A walking robot looks ahead with two cameras above its body, and this part holds them up.

Datum: on top of the robot's spine, x sideways, z up.
- Spine wall 4 mm thick; M5 screws come up through it at x = 0 and 24, y = 0.
- Infrared camera, 0.45 kg, 72 × 66 × 76 high. Its side face lies at x = 8, its underside at z = 114; it has M4 threads in that face at z = 122 and 144.
- Camera shelf with its underside at z = 153, held by M4 screws at x = 1, y ±5. With its camera it weighs 0.52 kg, centred 49 above that underside.
- Steps and stumbles: allow 5 g sideways.
- Outdoors, dry. One a year.

The two cameras hang on opposite sides of a narrow post, so their weights partly balance. What remains is shaking while the robot walks.

I mill it lying flat from a 20 mm thick piece of 6061-T6: one profile, then holes in a jig. For a single part this needs no welding and no joint between foot and post.

The post is 14 × 20, from x = −6 to 8, so its side is the infrared camera's seat and two M4 screws pass straight through it. At 5 g the section through the lower camera screw sees (0.52 × 0.080 + 0.45 × 0.030) × 49 = 2.7 N m, or 5.3 MPa on 506 mm³. Strength is no issue.

The foot is 57 wide and takes both M5 threads, 12 deep. It steps in at 92 and ends at 108, 6 mm under the camera. Inside corners have a 4.5 radius for the cutter.

The model, in FreeCAD:

```python
"""Mast."""

import math
import FreeCAD as App
import Part
from FreeCAD import Vector

PITCH = {2: 0.4, 3: 0.5, 4: 0.7, 5: 0.8, 6: 1.0, 8: 1.25}
CLEAR = {2: 2.4, 3: 3.4, 4: 4.5, 5: 5.5, 6: 6.6, 8: 9}
DRILL_POINT = 140
MAST_T = 20
MAST_SCREW_X = (0, 24)
MAST_FOOT, MAST_STEP, MAST_POST, MAST_H = (-10, 47), (30, 92, 108), (-6, 8), 153
SHELF_SCREW_Y = 5
NIGHT_SCREW_Z = (122, 144)
X = Vector(1, 0, 0)
Z = Vector(0, 0, 1)


def drill(shape, spots, way, d, depth):
    return shape.cut([Part.makeCylinder(d / 2, depth, Vector(*p), way) for p in spots])


def blind(shape, spots, way, d, depth):
    """A drilled hole that ends in the drill's point."""
    shape = drill(shape, spots, way, d, depth)
    point = d / 2 / math.tan(math.radians(DRILL_POINT / 2))
    return shape.cut([Part.makeCone(d / 2, 0, point, Vector(*p) + way * depth, way) for p in spots])


def tap(shape, spots, way, d, depth):
    """A blind thread, drilled three pitches deeper."""
    shape = blind(shape, spots, way, d - PITCH[d], depth + 3 * PITCH[d])
    return drill(shape, spots, way, d, depth)


def outline(points, y):
    """A flat shape at y through corners (x, z) or rounded corners (x, z, radius)."""
    corners = [Vector(p[0], y, p[1]) for p in points]
    arcs, starts, ends = [], [], []
    for i, p in enumerate(points):
        corner = corners[i]
        start = end = corner
        if len(p) > 2:
            back = (corners[i - 1] - corner).normalize()
            ahead = (corners[(i + 1) % len(corners)] - corner).normalize()
            half = back.getAngle(ahead) / 2
            start = corner + back * (p[2] / math.tan(half))
            end = corner + ahead * (p[2] / math.tan(half))
            middle = corner + (back + ahead).normalize() * (p[2] / math.sin(half) - p[2])
            arcs.append(Part.Arc(start, middle, end).toShape())
        else:
            arcs.append(None)
        starts.append(start)
        ends.append(end)
    edges = []
    for i, arc in enumerate(arcs):
        edges.append(Part.LineSegment(ends[i - 1], starts[i]).toShape())
        if arc:
            edges.append(arc)
    return Part.Face(Part.Wire(edges))


(left, right), (step_x, low, high), (post_left, post_right) = MAST_FOOT, MAST_STEP, MAST_POST
mast = outline([(left, 0), (right, 0), (right, low), (step_x, low, 4.5), (step_x, high), (post_right, high, 4.5), (post_right, MAST_H),
                (post_left, MAST_H), (post_left, high + 5, 4.5), (left, high)], -MAST_T / 2).extrude(Vector(0, MAST_T, 0))
mast = tap(mast, [(x, 0, 0) for x in MAST_SCREW_X], Z, 5, 12)
mast = tap(mast, [(sum(MAST_POST) / 2, s * SHELF_SCREW_Y, MAST_H) for s in (-1, 1)], -Z, 4, 8)
mast = drill(mast, [(post_left, 0, z) for z in NIGHT_SCREW_Z], X, CLEAR[4], post_right - post_left)

result = mast
Part.show(result)
```
